- Side wall for the front half of a gear guard under a slow turntable; it keeps hands and spatter off the teeth.
- Datum: the gear's axis.
- The gear is 804 mm over its teeth and turns at up to 1 rpm.
- Floor and lid: two half discs of radius 440, with 123 mm between their facing sides. Both are welded to this wall.
- The rear half of the guard meets it on a line through the axis. The two must close without touching hard, and a gap of 3 mm is allowed.
- Two small feet, 40 high, are welded to its outside.
- This half is slid out level, toward the front, for service.
- 25 a year.

A half circle of constant height unrolls to a plain strip. It is laser cut from 3 mm S235, 123 mm wide and about 1,375 long, and rolled. At 25 a year no tool is needed for that.

The outside is rolled to radius 440, flush with floor and lid, so the welds run along a visible edge. Inside, 437 − 402 = 35 mm remain to the gear's teeth, ample for a rolled wall that isn't quite round.

The arc covers 179.6° instead of 180. Each end stops 1.5 mm short of the middle line. With the same on the other half the seam is 3 mm: too narrow for a finger, and wide enough for the halves to go together.

CAD program (OpenSCAD, mm):

```openscad
// Guard ring. Its origin lies on the gear's axis, level with the wall's lower edge.
// The arc starts on the X axis, so the middle line between the guard's halves lies at -0.2 degrees (GUARD_SEAM) from X.

$fn = 720;

GUARD_D = 880;
GUARD_T = 3;
GUARD_Z = 946;  // GUARD_Z and GUARD_TOP: underside and top of the whole guard, above the shop floor; the table's ribs pass 25 over it
GUARD_TOP = 1075;
GUARD_H = GUARD_TOP - GUARD_Z - 2 * GUARD_T;
GUARD_SEAM = 0.2;
RING_ANGLE = 180 - 2 * GUARD_SEAM;

rotate_extrude(angle = RING_ANGLE)
    translate([GUARD_D / 2 - GUARD_T, 0])
        square([GUARD_T, GUARD_H]);
```
